- Job: rear wall of a robot's box-shaped base. It carries load from the deck to the foot plate, and lets the supply connectors in.
- Datum: centre of the wall.
- Foot plate and deck lie 65 mm below and above. The two side plates end against the wall's inner face, with their outer faces 172 mm left and right.
- A removable connector plate, 352 × 114 mm, closes the wall from outside. Its six M6 screws sit at -140, 0 and 140 mm across, 47 mm above and below centre.
- Connector bodies behind that plate fill 210 × 60 mm, centred.
- Load: up to 23 kN up or down when the arm tips the base.
- Indoors, dusty. 150 a year.

The wall has to carry 23 kN and still have a large hole in it. I cut it by laser from 9.53 mm S235 plate, which welds to the rest of the base. It is 344 × 130 mm, so it fills the height between foot plate and deck and covers both side plates' ends.

The window is 220 × 76 mm with 10 mm corners. That leaves 5 mm beside the connectors and 8 mm above and below them. Beside the window the section is (344 - 220) × 9.53 = 1,180 mm², so 23 kN gives 19 MPa.

The weakest place is the strip above the window, 27 mm high, which has to carry the load sideways to the window's ends. With the load spread over the window's width and the strip's ends held, the moment is 23,000 × 220 / 12 = 422,000 N mm. Alone, the strip has a section modulus of 9.53 × 27² / 6 = 1,160 mm³, and 364 MPa would bend it for good: S235 yields at 235 MPa. But the deck, 15.88 mm thick, is welded to its top edge. With a 50 mm width of deck the modulus is 4,100 mm³ and the stress 103 MPa. So the weld to the deck has to run on over the window, without a gap.

The six M6 threads are cut straight through the plate. Its thickness gives 1.6 diameters of thread, so no weld nuts are needed behind. Between the two middle threads and the window 6 mm of steel remains.

The model, in FreeCAD:

```python
"""Pedestal back."""

import FreeCAD as App
import Part
from FreeCAD import Vector

PLATE_10 = 9.53
BOX_H = 130
BOX_Y = 172
PLUG_WINDOW = (220, 76)
PLUG_SCREWS = [(x, z) for x in (-140, 0, 140) for z in (-47, 47)]


def window(length, width, radius):
    box = Part.makeBox(length, width, PLATE_10 + 2, Vector(-length / 2, -width / 2, -1))
    corners = [e for e in box.Edges if e.BoundBox.ZLength > 1]
    return box.makeFillet(radius, corners)


def through(diameter, spots):
    return [Part.makeCylinder(diameter / 2, PLATE_10 + 2, Vector(x, y, -1)) for x, y in spots]


plate = Part.makeBox(2 * BOX_Y, BOX_H, PLATE_10, Vector(-BOX_Y, -BOX_H / 2, 0))
result = plate.cut([window(*PLUG_WINDOW, 10)] + through(6, PLUG_SCREWS))
Part.show(result)
```
